- Joins a robot's elbow joint to the open end of its upper arm tube. The tube is already mounted, so nothing can be tightened from inside it once the joint is in place.
- Datum: the joint's port face, Ø90. It has a Ø64 bore, eight M4 threads on Ø75.5 from 22.5° (7 mm of screw goes in), and a Ø3 dowel standing 3 mm out at 11.25°.
- Tube: Ø83 bore, its end on the port face. Holes for M4 countersunk screws lie 7 and 21 mm from that face, at 125, 180 and 235°.
- A Ø55 coil of wires passes through the middle.
- Peak load: 100 N m bending, 100 N m twist.
- Quantity: 1,500 a year.

The part goes onto the joint first, then plugs into the tube and is held from the side. It is a ring of Ø82.97, 0.03 mm under the tube's bore, and 28 mm long, so that both rows of side screws have metal round them.

Eight holes run lengthwise for M4 × 35 screws. Their Ø7 heads set the wall: about 7.7 mm, from Ø67.5 outward. The side threads go through that wall and miss the nearest long hole by about 4 mm. Six screws at 4 kN carry 6 × 4,000 × 0.12 × 0.0415 = 120 N m of twist by friction, above the 100 N m asked.

A Ø63.95 register centres it in the port, and the Ø60 opening passes the wires. I turn register, face and outside from 6061 in one chucking, so that the tube stands square to the joint.

The part in CadQuery (millimetres):

```python
"""Large link spigot. Screwed onto the elbow joint's port from outside; it then plugs into the upper arm tube."""

import math
import cadquery as cq

SPIGOT_PLAY = 0.05  # off the spigot
LEAD = 0.5  # lead-in chamfer
EDGE = 0.3  # broken edge
CLEAR = {2.5: 2.9, 3: 3.4, 4: 4.5, 5: 5.5, 6: 6.6}
HEAD = {2.5: 4.5, 3: 5.5, 4: 7, 5: 8.5}  # ISO 4762
DOWEL_ANGLE = 11.25
DOWEL_SLIP, DOWEL_ROOM = 3.02, 4  # the hole that slips over it
PORT_SCREWS, PORT_START = 8, 22.5
PORT_THREAD = 9.5
SPIGOT = 3

od = 90
port_bore, port_pcd, port_m = 64, 75.5, 4

TUBE_WALL = 3.5
LINK_PLAY = 0.03
LINK_FLOOR = 2.5
LINK_FAN = 55
LINK_L, LINK_SIDE = 28, 180  # its length, and the side that its screws fan about


def chamfered(points):
    """Corners (r, z) of an outline; a third number breaks that corner by so much."""
    out = []
    for k, (r, z, *size) in enumerate(points):
        for other in (points[k - 1], points[(k + 1) % len(points)]) if size else ():
            share = size[0] / math.dist((r, z), other[:2])
            out.append((r + (other[0] - r) * share, z + (other[1] - z) * share))
        if not size:
            out.append((r, z))
    return out


def link_screws():
    """Two rows of three, on the spigot."""
    rows = [round(LINK_L * share) for share in (0.25, 0.75)]
    row_pair = (
        cq.Workplane("YZ", origin=(od / 2 - TUBE_WALL, 0, 0))
        .pushPoints([(0, z) for z in rows])
        .circle(port_m / 2)
        .extrude(-PORT_THREAD)
    )
    return [row_pair.rotate((0, 0, 0), (0, 0, 1), LINK_SIDE + side * LINK_FAN) for side in (-1, 0, 1)]


def link_spigot_outline():
    r, spigot, mouth = (od - LINK_PLAY) / 2 - TUBE_WALL, (port_bore - SPIGOT_PLAY) / 2, port_bore / 2 - 2
    room = (port_pcd - HEAD[port_m]) / 2 - LEAD
    return [(room, LINK_FLOOR), (mouth, LINK_FLOOR, LEAD), (mouth, -SPIGOT, LEAD), (spigot, -SPIGOT, LEAD), (spigot, 0), (r, 0, EDGE),
            (r, LINK_L, EDGE), (room, LINK_L, EDGE)]


port_holes = (
    cq.Workplane("XY")
    .polarArray(port_pcd / 2, PORT_START, 360, PORT_SCREWS)
    .circle(CLEAR[port_m] / 2)
    .extrude(LINK_L)
)
dowel_hole = (
    cq.Workplane("XY")
    .polarArray(port_pcd / 2, DOWEL_ANGLE, 360, 1)
    .circle(DOWEL_SLIP / 2)
    .extrude(DOWEL_ROOM)
)

spigot = (
    cq.Workplane("XZ")
    .polyline(chamfered(link_spigot_outline()))
    .close()
    .revolve(360, (0, 0, 0), (0, 1, 0))
    .cut(port_holes)
    .cut(dowel_hole)
)
for screws in link_screws():
    spigot = spigot.cut(screws)

result = spigot
```
